Design the spring catch that locks a slide-in power supply in its bay and lets go under one thumb, at 25 N or less. It lies against the inside of a 0.8 mm steel wall; measured back from the module's front face and up from the catch's own midline, two 3.5 mm rivets hold it at 62.8 (0.1 below) and 47.8 (3 below), and wall and bay have slots from 5 to 15 mm, for teeth 13.4 apart that must stand 2 proud and take a 150 N pull. An edge at the front face stops it after 3.6 mm of inward travel, and a moulded thumb pad, 20.5 long, is centred 21.7 in front of that face and 4.9 inside the wall's outer face; dry indoor air, 60,000 a year.

One strip is spring, teeth and pad carrier at once: 420 stainless, 1.0 thick, stamped soft with 1.5 bend radii, then hardened to 48 HRC.

The leaf is 15 wide and 69.5 long from front rivet to pad. Stopped at 3.6, it needs about 15 N, and 20 N with a 1.5° set formed in for preload. The stress at the 3.6 rivet hole, where the root is 18 wide, is then 20 x 69.5 / (14.4 / 6) = 580 MPa, which soft stainless wouldn't spring back from.

The teeth are folded from the leaf's two edges, with reliefs beside them. Each ramp begins inside the wall's face, so the bay's edge can't catch it, and ends in a square front face that holds the pull. Past the front face the leaf steps inward at 70° to the pad's plane. Its 14 wide tongue has two 1.6 holes, through which the plastic keys.

CAD program (FreeCAD, mm):

```python
"""Latch. Leaf spring with two ramped teeth; z = 0 is its middle.

x = 196.5 is the module's front face, and x grows towards the pad; y = 0 is the wall's outer face, and y grows inward.
RIVETS has heights above the module's underside, where the leaf's middle lies at LATCH_Z.
The leaf is drawn as it sits on the wall, without its 1.5 degree set towards it.
"""

from math import cos, radians, tan

import FreeCAD as App
import Part
from FreeCAD import Vector

T = 0.8  # steel wall that the leaf lies on
LATCH_Z, LEAF_T, LEAF_BEND, LEAF_WIDTH = 19.4, 1.0, 1.5, 15
LEAF_REAR, ROOT_WIDTH, ROOT_X = 128, 18, 154
RIVETS = [(133.7, 19.3), (148.7, 16.4)]
RIVET_HOLE = 3.6
TOOTH_X, TOOTH_PITCH, TOOTH_HEIGHT, TOOTH_LAND, TOOTH_LEAD = (182, 191.2), 13.4, 2, 4, 2
JOGGLE_X, JOGGLE, PAD_Y, TONGUE_WIDTH = 204.4, 70, 4.9, 14  # the pad, 4 thick, clears a mains plug that starts 7 inside the wall's outer face
PAD_X = 218.2
PAD = (20.5, 16.8, 4)


def bent(plane, depth, points, t, radii):
    """Sheet of thickness t, depth long, whose middle runs through points on plane; radii are those inside the bends."""
    points = [Vector(*p) for p in points]
    ways = [(b - a).normalize() for a, b in zip(points, points[1:])]
    stations = [(points[0], ways[0])]
    for corner, before, after, r in zip(points[1:], ways, ways[1:], radii):
        half, r = before.getAngle(after) / 2, r + t / 2
        crown = corner + (after - before).normalize() * (r * (1 / cos(half) - 1))
        stations += [
            (corner - before * (r * tan(half)), before),
            (crown, (before + after).normalize()),
            (corner + after * (r * tan(half)), after),
        ]
    stations.append((points[-1], ways[-1]))
    left, right = ([p + Vector(-way.y, way.x, 0) * side for p, way in stations] for side in (t / 2, -t / 2))
    edges = []
    for start, face in ((right[0], left), (left[-1], right[::-1])):
        edges.append(Part.LineSegment(start, face[0]))
        for k in range(1, len(face) - 1, 3):
            edges.append(Part.LineSegment(face[k - 1], face[k]))
            edges.append(Part.Arc(face[k], face[k + 1], face[k + 2]))
        edges.append(Part.LineSegment(face[-2], face[-1]))
    wire = Part.Wire([edge.toShape() for edge in edges])
    sheet = Part.Face(wire).extrude(Vector(0, 0, depth))
    sheet.Placement = plane
    return sheet


def patch(u0, u1, v0, v1, radius):
    """A rounded rectangle between limits in x and z, extruded through the leaf."""
    box = Part.makeBox(u1 - u0, 2 * PAD_Y, v1 - v0, Vector(u0, 0, v0))
    corners = [e for e in box.Edges if abs(e.tangentAt(e.FirstParameter).y) > 0.9]
    return box.makeFillet(radius, corners)


y, tip, (x0, x1) = T + LEAF_T / 2, PAD_X + PAD[0] / 2 - 1.5, TOOTH_X
bend_y, bend_z = T - LEAF_BEND, (TOOTH_PITCH - LEAF_T) / 2 - LEAF_BEND
step = JOGGLE_X + (PAD_Y - y) / tan(radians(JOGGLE))

outline = (
    patch(LEAF_REAR, ROOT_X, -ROOT_WIDTH / 2, ROOT_WIDTH / 2, 1.5)
    .fuse(patch(LEAF_REAR, PAD_X - PAD[0] / 2 + 2, -LEAF_WIDTH / 2, LEAF_WIDTH / 2, 0.5))
    .fuse(patch(LEAF_REAR, tip, -TONGUE_WIDTH / 2, TONGUE_WIDTH / 2, 0.8))
    .removeSplitter()
)
rivet_holes = [
    Part.makeCylinder(RIVET_HOLE / 2, 2 * PAD_Y, Vector(x, 0, z - LATCH_Z), Vector(0, 1, 0))
    for x, z in RIVETS
]
pad_holes = [
    Part.makeCylinder(0.8, 2 * PAD_Y, Vector(PAD_X + dx, 0, 0), Vector(0, 1, 0)) for dx in (-3.5, 3.5)
]  # key the pad
for hole in rivet_holes + pad_holes:
    outline = outline.cut(hole)
for s in (-1, 1):
    middle = s * (bend_z + 2.9 * LEAF_T)
    outline = outline.cut(
        patch(x0 - 1.3 * LEAF_T, x1 + 1.3 * LEAF_T, middle - 3 * LEAF_T, middle + 3 * LEAF_T, 0.5)
    )

latch = bent(
    App.Placement(Vector(0, 0, -ROOT_WIDTH / 2), App.Rotation()),
    ROOT_WIDTH,
    [(LEAF_REAR, y), (JOGGLE_X, y), (step, PAD_Y), (tip, PAD_Y)],
    LEAF_T,
    [LEAF_BEND] * 2,
).common(outline)

teeth = bent(
    App.Placement(Vector(x0, 0, 0), App.Rotation(Vector(0, 1, 0), Vector(0, 0, 1), Vector(1, 0, 0))),
    x1 - x0,
    [
        (-TOOTH_HEIGHT, -TOOTH_PITCH / 2),
        (y, -TOOTH_PITCH / 2),
        (y, TOOTH_PITCH / 2),
        (-TOOTH_HEIGHT, TOOTH_PITCH / 2),
    ],
    LEAF_T,
    [LEAF_BEND] * 2,
)
latch = latch.fuse(teeth).removeSplitter()

# Each ramp starts inside the wall, half way round its bend
for s in (-1, 1):
    profiles = []
    for x, corners in (
        (x0, [(0, 0), (3, 3), (-3, 3), (-3, 0)]),
        (x0 + TOOTH_LEAD, [(0, 0), (0, 3), (-3, 3), (-3, 0)]),
    ):
        points = [Vector(x, bend_y + u, s * (bend_z + v)) for u, v in corners][::s]
        profiles.append(Part.makePolygon(points + points[:1]))
    ramp = Part.makeLoft(profiles, True, True)
    latch = latch.cut(ramp)

triangle = Part.makePolygon([
    Vector(x0 + TOOTH_LEAD, bend_y, -LEAF_WIDTH),
    Vector(x0 + TOOTH_LEAD, -TOOTH_HEIGHT, -LEAF_WIDTH),
    Vector(x1 - TOOTH_LAND, -TOOTH_HEIGHT, -LEAF_WIDTH),
    Vector(x0 + TOOTH_LEAD, bend_y, -LEAF_WIDTH),
])
slope = Part.Face(triangle).extrude(Vector(0, 0, 2 * LEAF_WIDTH))

result = latch.cut(slope).removeSplitter()
Part.show(result)
```
